- One of two runners on which a 40 kg drone lands. It must also act as a spring.
- Held at its middle in a sleeve 270 long, by two bushes bored 20.2. The middles of the bushes are 250 apart, and between them the sleeve is bored 23.
- Two M3 screws reach in from above, 80 each side of the middle, to keep it from sliding and turning.
- Each end sits 32 deep in a rubber foot with a 20.1 socket. The soles press 326 from the middle.
- Landing at 1 m/s: 600 N upward on each foot, without a lasting bend.
- The runner's axis is 38 above the ground, and the sleeve's joint clears the ground by 22.5.
- Wet grass, grit and salt air.
- 80 a year.

The bushes and feet call for 20 mm outside, so what is left to choose is wall, alloy and length.

The foot's 600 N acts 201 beyond the middle of the bush, which makes 121 N·m. A tube of 20 x 1.2 has a section modulus of 314 mm³ and sees 384 MPa. 6061 would take a set at about 276. 7075-T6 yields near 500, and can flex that far and come back.

Between the bushes the runner has 1.5 of room in the sleeve, and would bow by 4.2 at this load. From about 210 N on each foot it therefore rests on the sleeve's floor as well, and springs more stiffly. The landing's 20 J are 5 J at each foot: about 1 J is taken up to 210 N, at 0.042 mm/N with the foot's own give, and the other 4 J at 0.025 mm/N, which ends near 600 N. Flexing freely, it would have ended at 490 N.

The piece is drawn tube, sawn to 690 and anodised, which puts the ends at the bottom of both sockets. The only other work is two 3.2 holes in the upper wall, 80 each side of the middle, for the ends of the screws. At 600 N the sleeve's floor pushes up with about 1.86 kN, and each bush holds down half of that. The holes lie 45 inward of the middles of the bushes, so the bending there is 121 - 0.93 x 45 = 79 N·m. That is still two thirds of the bending at the bushes, so they go through one wall only. The pierced section sees about 300 MPa, below yield. At the rims of the holes the stress peaks at two to three times that of plain tube, so a small spot yields there, but the runner stays straight.

CAD program (FreeCAD, mm):

```python
"""Skid, along z with one end on the origin; its top faces +y."""

import FreeCAD as App
import Part
from FreeCAD import Vector

SKID_D = 20
SKID_WALL = 1.2
SKID_LENGTH = 690
SKID_SCREW_Y = 80


def make_tube(d, length, wall):
    outside = Part.makeCylinder(d / 2, length)
    return outside.cut(Part.makeCylinder(d / 2 - wall, length))


SKID_SCREWS = [(0, side * SKID_SCREW_Y) for side in (1, -1)]
SKID_HOLES, SKID_HOLE_D = [(0, SKID_LENGTH / 2 + y) for _, y in SKID_SCREWS], 3.2

skid = make_tube(SKID_D, SKID_LENGTH, wall=SKID_WALL)
for x, z in SKID_HOLES:  # take the ends of the sleeve's screws
    skid = skid.cut(Part.makeCylinder(SKID_HOLE_D / 2, SKID_D, Vector(x, 0, z), Vector(0, 1, 0)))

result = skid
Part.show(result)
```
